A round steel ram, 35 mm in diameter, comes down out of a lifting unit and has to carry a cutting torch in front of it. The torch has a plain 32 mm barrel, parallel to the ram and 129 mm from it, axis to axis. With its hoses it weighs 5 kg, and the hoses tug sideways as the machine moves. The operator must be able to slide the torch up or down in its hold, or take it out, without disturbing the ram. At the top of the stroke the ram's lower end is 50 mm below the housing, and the piece must fit in that height. Heat and sparks rise from the cut. One per machine, 60 a year.

Two parallel round bars call for two split clamps in one block. It is milled from aluminium 6061-T6, 50 mm wide, 202.5 mm long and 35 mm high, which leaves 15 mm under the housing at the top of the stroke.

Both bores are cut through the full height, so each bar is gripped over 35 mm and stands parallel to the other. The ram's bore is 35 mm. The torch's is 32.05 mm, so that the barrel slides once it is loosened.

A 2 mm slit runs from each bore out to its own end of the block, and one M6 screw closes each. The torch can therefore be released while the ram stays clamped. The screw heads are sunk into the side.

The thinnest section is beside the ram, two walls of 7.5 mm. The stress there is 49 x 129 / (2 x 7.5 x 35² / 6) = 2 MPa, so stiffness and grip set the size, not strength.

The model, in build123d:

```python
"""Torch arm."""

from build123d import *

CLEAR = {3: 3.4, 4: 4.5, 5: 5.5, 6: 6.6, 8: 9, 10: 11, 12: 13.5, 16: 17.5}  # clearance holes, ISO 273
LEAD_IN = 0.5
RAM_AT = (0, -97)
RAM_D = 35
TORCH_Y = -226
TORCH_D = 32
TORCH_ARM_T = 35
TORCH_ARM_W = 50
X, Y, Z = Vector(1, 0, 0), Vector(0, 1, 0), Vector(0, 0, 1)
CUT = Mode.SUBTRACT


def outline(corners):
    """A sketch through (x, y) or (x, y, corner radius)."""
    with BuildSketch() as sketch:
        Polygon(*[c[:2] for c in corners], align=None)
        for x, y, radius in (c for c in corners if len(c) == 3):
            fillet(sketch.vertices().sort_by_distance((x, y))[0], radius)
    return sketch.sketch


def panel(xs, ys, radius=0):
    """A rectangle between its edges."""
    return outline([(x, y, radius) if radius else (x, y) for x, y in ((xs[0], ys[0]), (xs[1], ys[0]), (xs[1], ys[1]), (xs[0], ys[1]))])


def both(size, middle=0):
    return middle - size / 2, middle + size / 2


def push(sketch, axis, span, mode=Mode.ADD):
    """Extrudes a sketch along X (drawn in y, z), Y (drawn in x, z) or Z, over span."""
    plane = Plane.YZ if axis == X else Plane.XZ if axis == Y else Plane.XY
    extrude(Pos(axis * span[0]) * plane.location * sketch, amount=span[1] - span[0], dir=axis, mode=mode)


def block(xs, ys, zs, mode=Mode.ADD):
    with Locations((xs[0], ys[0], zs[0])):
        Box(xs[1] - xs[0], ys[1] - ys[0], zs[1] - zs[0], align=(Align.MIN,) * 3, mode=mode)


def facing(points, way):
    """A place at each point, with its z axis along way."""
    return [Plane(origin=p, z_dir=way).location for p in points]


def boss(d, points, way, length, mode=Mode.ADD):
    with Locations(*facing(points, way)):
        Cylinder(d / 2, length, align=(Align.CENTER, Align.CENTER, Align.MIN), mode=mode)


def holes(d, points, way, depth):
    """Holes that start at the points. A tapped hole is drawn at its thread's diameter."""
    boss(d, points, way, depth, CUT)


def bores(d, points, way, depth):
    """Reamed or bored holes with a lead-in."""
    holes(d, points, way, depth)
    with Locations(*facing(points, way)):
        Cone(d / 2 + LEAD_IN, d / 2, LEAD_IN, align=(Align.CENTER, Align.CENTER, Align.MIN), mode=CUT)


def cap_holes(thread, points, way, depth, sink):
    """Counterbored holes for ISO 4762 cap screws."""
    with Locations(*facing(points, -way)):
        CounterBoreHole(CLEAR[thread] / 2, {5: 5, 6: 5.5}[thread], sink, depth)


ARM_REACH = TORCH_Y - RAM_AT[1]
ARM_CLAMP_YS, ARM_SLIT = (RAM_D / 2 + 10, ARM_REACH - TORCH_D / 2 - 10), 2

ends = (ARM_CLAMP_YS[1] - 10, ARM_CLAMP_YS[0] + 10)
with BuildPart() as arm:
    push(panel(both(TORCH_ARM_W), ends, 3), Z, (0, TORCH_ARM_T))
    bores(RAM_D, [(0, 0, TORCH_ARM_T)], -Z, TORCH_ARM_T)
    bores(TORCH_D + 0.05, [(0, ARM_REACH, TORCH_ARM_T)], -Z, TORCH_ARM_T)
    for ys in ((0, ends[1]), (ends[0], ARM_REACH)):
        block(both(ARM_SLIT), ys, (0, TORCH_ARM_T), CUT)
    holes(6, [(0, y, TORCH_ARM_T / 2) for y in ARM_CLAMP_YS], -X, TORCH_ARM_W / 2)
    cap_holes(6, [(TORCH_ARM_W / 2, y, TORCH_ARM_T / 2) for y in ARM_CLAMP_YS], -X, TORCH_ARM_W / 2, 6.5)

result = arm.part
```
